Servo motor shaft, 20,000 a year. z runs rearward from the mounting face.

- Coupling: 14 h6, plain, out to z -30.
- Seal lip for a 15 shaft, at -1.6.
- Front bearing 15 x 28 x 7, z 2.6 to 9.6. It is already in its bracket when the shaft is pressed through from behind; a DIN 471 ring, 15 x 1, then holds it from the front.
- Rotor core and two balance rings, bore 15.94, pressed on from the rear, z 12 to 63.6.
- Rear bearing 10 x 26 x 8, z 74 to 82.
- Rear bracket: the shaft runs free through its hole, 10 across at the narrowest, z 83 to 85.1.
- Encoder hub: 1:10 taper, 7.6 across at z 85.5. Its inner floor is at 96.5, and an M3 screw reaches to 89.

Loads: 200 N radial at z -15, 50 N axial either way, 4.5 Nm peak, 4000 rpm.

Everything but the front bearing, its ring and the seal goes on from the rear, so the diameters fall that way from an 18 collar: 16, 15.5, 13, 10, 9 and the taper. C45 is cold formed to a stepped blank, which saves turning it all from bar; the ends, and the core seat for its press, are then turned and ground.

The collar, z 9.6 to 12, is the front bearing's shoulder and the core's stop. The core seat is 16.0, a press of 0.06. The seal's track is 14.96, so the bearing slides over it without scoring. A groove 14.3 across takes the ring, and a 13 collar backs the rear bearing.

The taper ends at 95.5, 1 mm short of the hub's floor, so the M3 screw can draw the hub tight; its thread is 8 deep. Both ends have 60° centres for grinding.

With bearing centres at 6.1 and 78, bending is 200 x 21.1 / 331 = 13 MPa. The mating sizes decide, not strength.

The part in build123d (millimetres):

```python
"""Shaft."""

import math
from build123d import *

FLANGE_T = 5.5
BOSS_H = 3
PITCH = {2: 0.4, 2.5: 0.45, 3: 0.5, 4: 0.7}
DRILL_POINT = 140
LEAD_IN = 0.4
FRONT_BEARING = (15, 28, 7)  # 6902, clearance C3
FRONT_BEARING_AT = 2.6
HOUSING_L = 80
REAR_AT = FLANGE_T + HOUSING_L
SHEET_T, SHEETS = 0.35, 136
STACK_L = SHEETS * SHEET_T
STACK_AT = 14
STACK_END_AT = STACK_AT + STACK_L
BALANCE_T = 2
SHAFT_D, SHAFT_OUT, SHAFT_CHAMFER = 13.995, 30, 0.5
CENTRE_D, CENTRE_PILOT_D, CENTRE_DEPTH = 3.5, 1.6, 3.6
SEAT_GRIP = 0.005  # k5
TRACK_D = 14.96  # 15 h11: the bearing passes over the seal's track without scoring it
CLIP_GROOVE_D, CLIP_GROOVE_W, SHAFT_RING_T = 14.3, 1.1, 1  # DIN 471 for a 15 shaft
COLLAR_D, CORE_SEAT_D, CORE_LEAD_D, NECK_D = 18, 16, 15.5, 9
REAR_COLLAR_D, REAR_COLLAR_L = 13, 1.6
REAR_BEARING = (10, 26, 8)  # 6000, clearance C3
REAR_BEARING_AT = 74
TAPER, TAPER_D, TAPER_L = 1 / 10, 7.6, 10
TAPER_TAP = 8
UP = (Align.CENTER, Align.CENTER, Align.MIN)


def slope(degrees):
    return math.tan(math.radians(degrees))


def rounded_outline(points):
    """A face through (x, y, corner radius) points."""
    with BuildSketch(mode=Mode.PRIVATE) as outline:
        with BuildLine():
            Polyline([p[:2] for p in points], close=True)
        make_face()
        for x, y, radius in points:
            if radius:
                fillet(outline.vertices().sort_by_distance((x, y, 0))[0], radius)
    return outline.sketch


def turned(points):
    """A body of revolution about Z through (radius, z) or (radius, z, corner radius) points."""
    with BuildPart(mode=Mode.PRIVATE) as body:
        revolve(Plane.XZ * rounded_outline([(*p, 0)[:3] for p in points]).face(), Axis.Z)
    return body.part


def drill_depth(size, thread):
    return thread + 2 * PITCH[size]


def tapped_hole(size, thread):
    """A blind thread along +Z, with its tap-drill hole and point."""
    core, depth = (size - PITCH[size]) / 2, drill_depth(size, thread)
    return turned([(0, 0), (size / 2, 0), (size / 2, thread), (core, thread), (core, depth), (0, depth + core / slope(DRILL_POINT / 2))])


CORE_SEAT_AT, CORE_SEAT_END_AT = STACK_AT - BALANCE_T, STACK_END_AT + BALANCE_T
REAR_COLLAR_AT, SHAFT_END_AT = REAR_BEARING_AT - REAR_COLLAR_L, REAR_AT + TAPER_L


def taper_radius(at):
    return (TAPER_D - (at - REAR_AT) * TAPER) / 2


def shaft_front():
    """From the drive end to the collar: (radius, z)."""
    end, track, seat, collar_at = SHAFT_D / 2, TRACK_D / 2, (FRONT_BEARING[0] + SEAT_GRIP) / 2, FRONT_BEARING_AT + FRONT_BEARING[2]
    return [(end - SHAFT_CHAMFER, -SHAFT_OUT), (end, -SHAFT_OUT + SHAFT_CHAMFER), (end, -BOSS_H), (track - 0.15, -BOSS_H), (track, -BOSS_H + LEAD_IN),
            (track, FRONT_BEARING_AT - SHAFT_RING_T), (seat, FRONT_BEARING_AT - 0.1), (seat, collar_at), (COLLAR_D / 2, collar_at), (COLLAR_D / 2, CORE_SEAT_AT)]


def shaft_rear():
    """From the collar to the encoder's taper: (radius, z)."""
    core, seat, seat_end = CORE_SEAT_D / 2, (REAR_BEARING[0] + SEAT_GRIP) / 2, REAR_BEARING_AT + REAR_BEARING[2]
    tip = taper_radius(SHAFT_END_AT)
    return [(core, CORE_SEAT_AT), (core, CORE_SEAT_END_AT), (CORE_LEAD_D / 2, CORE_SEAT_END_AT + 0.8), (CORE_LEAD_D / 2, REAR_COLLAR_AT), (REAR_COLLAR_D / 2, REAR_COLLAR_AT),
            (REAR_COLLAR_D / 2, REAR_BEARING_AT), (seat, REAR_BEARING_AT), (seat, seat_end), (NECK_D / 2, seat_end + 1), (NECK_D / 2, REAR_AT),
            (TAPER_D / 2, REAR_AT), (taper_radius(SHAFT_END_AT - 0.3), SHAFT_END_AT - 0.3), (tip - 0.3, SHAFT_END_AT)]


pilot = CENTRE_PILOT_D / 2
with BuildPart() as shaft:
    add(turned([(0, -SHAFT_OUT), *shaft_front(), *shaft_rear(), (0, SHAFT_END_AT)]))
    with BuildSketch(Plane.XY.offset(FRONT_BEARING_AT)):
        Circle(COLLAR_D / 2)
        Circle(CLIP_GROOVE_D / 2, mode=Mode.SUBTRACT)
    extrude(amount=-CLIP_GROOVE_W, mode=Mode.SUBTRACT)
    with Locations((0, 0, -SHAFT_OUT)):
        add(turned([(0, 0), (CENTRE_D / 2, 0), (pilot, (CENTRE_D / 2 - pilot) / slope(30)), (pilot, CENTRE_DEPTH),
                    (0, CENTRE_DEPTH + pilot / slope(DRILL_POINT / 2))]), mode=Mode.SUBTRACT)
    with Locations(Location((0, 0, SHAFT_END_AT), (180, 0, 0))):
        add(tapped_hole(3, TAPER_TAP), mode=Mode.SUBTRACT)
        Cone(CENTRE_D / 2, 0, CENTRE_D / 2 / slope(30), align=UP, mode=Mode.SUBTRACT)

result = shaft.part
```
